- This part ties a hand cart's handle to its frame and runs round the cabinet, 460 mm above the floor.
- Datum: midway between the handle's two upright tubes; x runs toward the tail.
- Handle tubes: 22 mm diameter, axes at x = 0, y = ±255 mm.
- Four 19 mm uprights meet it from below: at x = 90.5, y = ±255, and at x = 823.5, y = ±185.
- A 19 mm tie tube runs across between its sides at x = 25.5.
- The cabinet fills x = 103.5 to 779.5 and y = ±225, and must stay clear.
- The tyres' tops lie 60 mm below its axis.
- Load: a hard push on the handle puts 350 N lengthwise into each side.
- Indoor use; one a year.

The handle, the uprights and the cabinet between them call for a U, open toward the handle. One length of 19 × 1.2 mm mild steel tube, bent twice, makes it without a joint at the tail corners.

The bend radius is 57 mm, three tube diameters. It leaves the tail run straight out to y = ±198. The tail uprights reach ±194.5, so they meet straight tube; a radius above 60 mm would put them on the bend.

The sides run at y = ±255, which leaves 20.5 mm between tube and cabinet; at the tail corners the bends pass 17.5 mm from the cabinet's edges. Both open ends are notched to 22 mm, the handle's diameter. The notch is wider than the tube, so it cuts the whole end back: the lips end 5.5 mm from the handle's axis, and the full wall meets the handle for the weld.

Lengthwise stress is small: 350 N over 67 mm² is under 6 MPa. Bending governs, since the push goes down to the floor frame through the uprights, 231.5 mm high between axes. If the one nearest the handle takes it all, its joint with the rail sees 350 × 231.5 / 2 = 40.5 N·m. On the tube's section modulus of 281 mm³ that is 144 MPa, or about 150 MPa with the lengthwise stress, against a yield of 235 MPa: it holds.

The part in build123d (millimetres):

```python
"""Top rail."""

from build123d import *

SIDES = (-1, 1)
UNDER = (Align.CENTER, Align.CENTER, Align.MAX)
TUBE = 19
HANDLE = 22
TUBE_WALL = 1.2
TUBE_BEND = 57
NOTCH_LAND = 4  # the tube is drawn from this far off the handle's axis; the notch then trims it to fit
RAIL_Y = 255
NOSE_X = -425
TAIL_X = 382
COPE = 4  # the handle's line is let so deep into the cart's nose tube; NOSE_X, TAIL_X and HANDLE_X count from the cabinet's middle
HANDLE_X = NOSE_X - (TUBE + HANDLE) / 2 + COPE
TOP_RAIL_PATH = [(NOTCH_LAND, -RAIL_Y, 0), (TAIL_X - HANDLE_X, -RAIL_Y, 0), (TAIL_X - HANDLE_X, RAIL_Y, 0), (NOTCH_LAND, RAIL_Y, 0)]


def drill(places, d, depth, sink=0):
    """Holes down the -z of each place; sink is the diameter of a 90 degree countersink."""
    with Locations(*places):
        Cylinder(d / 2, depth, align=UNDER, mode=Mode.SUBTRACT)
        if sink:
            Cone(d / 2, sink / 2, (sink - d) / 2, align=UNDER, mode=Mode.SUBTRACT)


def bent(path, radius, d, wall=0):
    """Tube or wire along straight runs with bends of one radius."""
    with BuildPart() as piece:
        with BuildLine() as line:
            FilletPolyline(*path, radius=radius)
        with BuildSketch(Plane(path[0], z_dir=Vector(path[1]) - Vector(path[0]))):
            Circle(d / 2)
            if wall:
                Circle(d / 2 - wall, mode=Mode.SUBTRACT)
        sweep(path=line.wire())
    return piece.part


with BuildPart() as rail:
    add(bent(TOP_RAIL_PATH, TUBE_BEND, TUBE, TUBE_WALL))
    drill([Pos(0, side * RAIL_Y, TUBE) for side in SIDES], HANDLE, 2 * TUBE)

result = rail.part
```
